Each slot of a motor stator needs a closure that keeps the wires in and insulates them from the steel at 230 V and up to 155 °C. Take the rear face of the tooth tips as datum. The slot mouth there is 2.2 mm wide. Behind it the slot, inside its lining, is 3.8 mm wide and opens by 10° on each side. The lining is 0.25 mm thick, starts 0.25 mm from the datum, and stands 2.5 mm out of each end of the 76 mm stack. A neighbouring part begins 3 mm beyond the stack. Wires of 0.6 mm fill the slot, and varnish later soaks everything. With 18 slots in a motor, 18,000 are used a year.

A flat strip would leave a gap at each edge where a wire could touch steel, so I use a U. Its back lies on the tooth tips across the 2.2 mm mouth. Its legs rise 3.3 mm inside the lining and lap it by more than 2.5 mm.

The stock is an aramid-faced polyester laminate of class F, good for 155 °C and soaked readily by varnish. It comes as preformed strip, so the only work is cutting to length.

At 0.35 mm it is stiffer than the lining yet takes little room from the copper. The outer corners have a 0.7 mm radius, and the legs follow the slot's 10° sides. The length is 81 mm, level with the lining at both ends, which leaves 0.5 mm to the next part.

The part in OpenSCAD (millimetres):

```openscad
// Slot wedge.
//
// x runs outward from the motor's axis, so the rear face of the tooth tips is at x = 22.6;
// z runs along the slot from one end of the wedge.

$fn = 96;

LAMINATION_T = 0.5;
LAMINATIONS = 152;
STACK_L = LAMINATIONS * LAMINATION_T;
SLOTS = 18;
TOOTH_W = 3.6;
SLOT_FROM = 22.6;
SLOT_CENTRE = 29.5;
SLOT_PITCH = 360 / SLOTS;
LINER_T = 0.25;
CUFF = 2.5;
// a U whose legs lie 3 up inside the liner's
WEDGE_T = 0.35;
WEDGE_H = 3.3;
WEDGE_R = 0.7;
eps = 0.01;

// Half the width of a slot that lies along x, between teeth with parallel sides.
function slot_half_width(x, inset = 0) =
    x * tan(SLOT_PITCH / 2) - (TOOTH_W / 2 + inset) / cos(SLOT_PITCH / 2);

// The slot from x = start to the centre of its round floor, drawn in by inset at its sides.
module slot_section(start, inset = 0, start_r = 0) {
    near = slot_half_width(start, inset);
    far = slot_half_width(SLOT_CENTRE, inset);
    offset(r = start_r) offset(delta = -start_r)
        polygon([[start, -near], [SLOT_CENTRE, -far], [SLOT_CENTRE, far], [start, near]]);
}

// The slot as if the wedge lined it all round.
module wedge_room() {
    slot_section(SLOT_FROM + WEDGE_T, LINER_T + WEDGE_T, WEDGE_R - WEDGE_T);
}

// Its back lies on the tooth tips, and its legs lap the liner.
module wedge_section() {
    intersection() {
        difference() {
            slot_section(SLOT_FROM, LINER_T, WEDGE_R);
            wedge_room();
        }
        translate([SLOT_FROM - eps, -SLOT_CENTRE / 2])
            square([WEDGE_H + eps, SLOT_CENTRE]);
    }
}

linear_extrude(height = STACK_L + 2 * CUFF)
    wedge_section();
```
